The wearer of an ankle brace sets its stiffness by moving this piece along a 20 mm square tube with 3 mm corners and locking it by hand. It props a steel leaf spring, 3.5 x 15 mm, whose rear face lies 24 mm forward of the tube's axis, at any height from 57 to 162 mm above the ankle hinge, between stops at 42 and 164 mm, and it keeps the leaf from wandering sideways. The leaf presses it rearward with up to 1.8 kN and rolls on it as it bends; a bought M4 cam lever with a 10 mm thrust washer supplies 1.3 mm of closing travel on the side away from the leg, sweat and street dirt reach everything, and the yearly need is 100.

A slit collar does both jobs: it grips the tube, and its solid front carries the leaf's push straight to the tube's face. Sintered PA12 slides dry and needs no mould. The bore is printed upright, so that the clamp's pull runs along the layers.

The leaf rests on a crown of 60 mm radius, about 35 MPa at 1.8 kN, where a sharp edge would dig in. The crown sits 2 mm under the top of a 17 mm body, which leaves the longest free leaf at the upper stop. Cheeks guide the leaf with 0.4 mm a side. Fore and aft the bore has no play, since play there would be lost motion at the ankle; sideways it has 0.2 mm a side. The slit is 2.4 mm wide between 5 mm lugs, and the front ribs run into the side on a 20 mm radius, without a notch.

The part in CadQuery (millimetres):

```python
"""Slider. Props the leaf from behind, and guides it between two cheeks.

The origin lies on the tube's axis at half the slider's height: x points forward, y toward the leg and z up. The crown is at z = 6.5.
"""

import cadquery as cq

TUBE, TUBE_R = 20, 3
LEAF_X = 24
LEAF_W = 15
SLIDE_PLAY = 0.2
LEAD_IN = 0.5
JAW_BITE = 0.02  # fore and aft the slit collar has no play: open, it springs apart and slides with a light drag
PROP_R, PROP_UP = 60, 15  # the leaf rolls on a crown high in the slider, which sets the stiffest rate
COLLAR_L, COLLAR_W, COLLAR_H, COLLAR_R = 29, 27, 17, 3
SLIT, LUG_T, LUG_TIP, RIB_T, RIB_REAR = 2.4, 5, -26, 2.3, -13.6
RIB_BLEND_R = 20  # the slider's front ribs carry the clamp's pull, and run out into its side without a notch
CLAMP_Y, CLAMP_HOLE = -20.5, 4.5
SLIDER_FRONT = 30
LUG_X = SLIT / 2 + LUG_T


def span(x0, x1, y0, y1, reach, radius=0):
    """A block between its limits, which reaches equally far up and down."""
    block = cq.Workplane("XY", origin=((x0 + x1) / 2, (y0 + y1) / 2, 0)).box(x1 - x0, y1 - y0, 2 * reach)
    return block.edges("|Z").fillet(radius) if radius else block


def tube_way(height, fore, side):
    """The room of the tube in a collar, with its play fore and aft and to each side, and a lead-in at each mouth."""
    sections = [
        cq.Sketch()
        .rect(TUBE + 2 * (fore + flare), TUBE + 2 * (side + flare))
        .vertices()
        .fillet(TUBE_R + fore + flare)
        .reset()
        .moved(cq.Location(cq.Vector(0, 0, z)))
        for z, flare in ((-height / 2, LEAD_IN), (LEAD_IN - height / 2, 0), (height / 2 - LEAD_IN, 0), (height / 2, LEAD_IN))
    ]
    return cq.Workplane("XY").placeSketch(*sections).loft(ruled=True)


def slit_collar(front, front_r):
    """A collar that reaches to x = front, slit on the outer side between two ribbed lugs."""
    side, rib_front = -COLLAR_W / 2, COLLAR_L / 2
    ribs = (
        cq.Workplane("XY")
        .polyline([(RIB_REAR, 0), (RIB_REAR, side), (-LUG_X, LUG_TIP), (LUG_X, LUG_TIP), (rib_front, side), (rib_front, 0)])
        .close()
        .extrude(COLLAR_H / 2, both=True)
    )
    body = (
        span(-COLLAR_L / 2, front, side, -side, COLLAR_H / 2)
        .edges("|Z and >X")
        .fillet(front_r)
        .edges("|Z and <X")
        .fillet(COLLAR_R)
        .union(ribs)
        .edges(cq.selectors.NearestToPointSelector((rib_front, side, 0)))
        .fillet(RIB_BLEND_R)
        .faces("|Z")
        .edges()
        .chamfer(LEAD_IN)
    )
    pocket_h = COLLAR_H / 2 - RIB_T
    pockets = (
        span(-COLLAR_L, COLLAR_L, LUG_TIP - 1, side + COLLAR_R, pocket_h)
        .cut(span(-LUG_X, LUG_X, LUG_TIP - 1, 0, pocket_h))
        .cut(span(-COLLAR_L / 2, 0, side, -side, pocket_h, COLLAR_R))
        .cut(span(-LUG_X, front, side, -side, pocket_h, front_r))
    )
    clamp_hole = cq.Workplane("YZ").center(CLAMP_Y, 0).circle(CLAMP_HOLE / 2).extrude(LUG_X, both=True)
    return (
        body.cut(pockets)
        .cut(span(-SLIT / 2, SLIT / 2, LUG_TIP, 0, COLLAR_H))
        .cut(tube_way(COLLAR_H, -JAW_BITE, SLIDE_PLAY))
        .cut(clamp_hole)
    )


half = LEAF_W / 2 + 2 * SLIDE_PLAY
crown = (
    cq.Workplane("XZ")
    .center(LEAF_X - PROP_R, PROP_UP - COLLAR_H / 2)
    .circle(PROP_R)
    .extrude(half + 1, both=True)
)
leaf_way = span(LEAF_X - COLLAR_R, SLIDER_FRONT + 1, -half, half, COLLAR_H).cut(crown)

result = (
    slit_collar(SLIDER_FRONT, 1)
    .cut(leaf_way)
    .edges(cq.selectors.NearestToPointSelector((LEAF_X, 0, -COLLAR_H / 2)))
    .fillet(LEAD_IN)
)
```
